Datum: the lever's pivot; the plunger's axis runs straight down from it.

- Carries a press's toggle lever and guides its plunger.
- Arm: flat face 30 mm behind the axis, with M8 threads 21 mm either side, 29 and 68 mm down.
- Lever: 6 mm plate with a 0.7 mm washer space each side, on a rivet with an 8 mm shoulder and 6 mm tenon. Rivet heads stand out 2.3 mm at most.
- Lever stops: shut, its rear edge reaches 9.15 mm behind the axis, 22 mm down. Open, its landing edge runs under the pivot, 8 mm from its centre, and rises 25° rearward.
- Links pass outside, 21.6 mm apart.
- Plunger: 13.95 mm. Only the zone from 76 to 115 mm down is free for guiding at both ends of stroke.
- Upward load at the pivot: 2 kN, 2.8 kN if forced.
- 10,000 a year.

Fork, guide and mounting face must stay in line under 2 kN, so they are one steel casting. Investment casting forms the narrow fork and the web; the guide and pivot holes are then reamed.

The fork is 15 mm wide with a 7.4 mm slot, which leaves 3.8 mm cheeks and 1 mm between rivet head and link. Half of 2 kN on a 3.8 x 6 mm bearing is 44 MPa. One cheek is bored 8.1 mm for the shoulder and the other 6.1 mm for the tenon.

The web's front face and the slot's sloping floor are the two lever stops, so no stop pins are needed.

The guide is a 24 mm barrel with a 14 mm bore, from 81 to 111 mm down, clear of the plunger's ends. A 63 x 57 x 6 mm flange takes four M8 bolts in 9 mm holes. The body is painted, with the fits masked.

The model, in FreeCAD:

```python
"""Clamp body. About the plunger's axis, z = 0 at the lever's pivot."""

import FreeCAD as App
import Part
from FreeCAD import Vector
from math import cos, radians, sin, tan

NOSE_Y = 30
A_Z = 357
CRANK = 22
PAST_LOCK = 3
HORN = 25
B_Y = CRANK * sin(radians(PAST_LOCK))
PIVOT = 8.1
TENON = 6.1
LEVER_T, EYE_R, CHEEK_R, FORK_W = 6, 8, 7.5, 15
FRICTION_GAP = 0.7  # beside the lever two DIN 137 wave washers are pressed nearly flat; their drag of 0.9 N m and the stop past centre keep the raised handle up
FORK_GAP = LEVER_T + 2 * FRICTION_GAP
GUIDE_Z, GUIDE_L, GUIDE_D, GUIDE_BORE = 246, 30, 24, 14
FLANGE_W, FLANGE_T, FLANGE_Z, FLANGE_H = 63, 6, 280, 57
CLAMP_BOLTS = [(x, z) for z in (289, 328) for x in (21, -21)]
CLEAR = {4: 4.5, 5: 5.5, 6: 6.6, 8: 9, 12: 13}


def across(points, width):
    """A side profile with corners (y, z), drawn out to both sides."""
    corners = [Vector(-width / 2, y, z) for y, z in points]
    return Part.Face(Part.makePolygon(corners + corners[:1])).extrude(Vector(width, 0, 0))


def fork_slot():
    """The gap between the cheeks; its floor stops the raised lever."""
    stop = B_Y + EYE_R
    floor = lambda y: (y, y * tan(radians(HORN)) - EYE_R / cos(radians(HORN)))
    return across([(-12, -12), (stop, -12), floor(stop), floor(NOSE_Y), (NOSE_Y, 60), (-12, 60)], FORK_GAP)


stop, back, guide, flange = B_Y + EYE_R, NOSE_Y - FLANGE_T, GUIDE_Z - A_Z, FLANGE_Z - A_Z

plate = Part.makeBox(FLANGE_W, FLANGE_T, FLANGE_H, Vector(-FLANGE_W / 2, back, flange))
plate = plate.makeFillet(5, [e for e in plate.Edges if abs(e.tangentAt(e.FirstParameter).y) > 0.9])

# corners (y, z) or (y, z, radius)
web = [(-CHEEK_R, -CHEEK_R, CHEEK_R - 0.1), (-CHEEK_R, CHEEK_R, CHEEK_R - 0.1), (15.5, CHEEK_R, 12), (back + 3, flange + FLANGE_H - 1), (back + 3, flange), (16, guide + 6, 10), (stop, guide + 3), (stop, -CHEEK_R, 2.5)]
cheeks = across([p[:2] for p in web], FORK_W)
for y, z, r in (p for p in web if len(p) == 3):
    corner = min(cheeks.Edges, key=lambda e: e.CenterOfMass.distanceToPoint(Vector(0, y, z)))
    cheeks = cheeks.makeFillet(r, [corner])
# the outlines of both sides, but for the edges inside the plate
rims = [e for e in cheeks.Edges if abs(e.CenterOfMass.x) > 1 and e.CenterOfMass.y < back + 2]
cheeks = cheeks.makeFillet(2, rims)

foot = Vector(GUIDE_D / 2 - 1.5, 0, guide)
top = Vector(GUIDE_D / 2, 0, guide + GUIDE_L)
profile = Part.Wire([
    Part.makeLine(Vector(0, 0, guide), foot),
    Part.Arc(foot, Vector(GUIDE_D / 2, 0, guide + 16), top).toShape(),
    Part.makeLine(top, Vector(0, 0, guide + GUIDE_L)),
    Part.makeLine(Vector(0, 0, guide + GUIDE_L), Vector(0, 0, guide)),
])
barrel = Part.Face(profile).revolve(Vector(0, 0, 0), Vector(0, 0, 1), 360)

bore = Part.makeCylinder(GUIDE_BORE / 2, GUIDE_L + 0.5, Vector(0, 0, guide))
pivot = Part.makeCylinder(PIVOT / 2, FORK_W, Vector(0, 0, 0), Vector(1, 0, 0))
tenon = Part.makeCylinder(TENON / 2, FORK_W, Vector(0, 0, 0), Vector(-1, 0, 0))
bolts = [
    Part.makeCylinder(CLEAR[8] / 2, FLANGE_T, Vector(x, NOSE_Y, z - A_Z), Vector(0, -1, 0))
    for x, z in CLAMP_BOLTS
]

result = plate.fuse(cheeks).fuse(barrel).removeSplitter()
for tool in [fork_slot(), bore, pivot, tenon] + bolts:
    result = result.cut(tool)
result = result.removeSplitter()
Part.show(result)
```
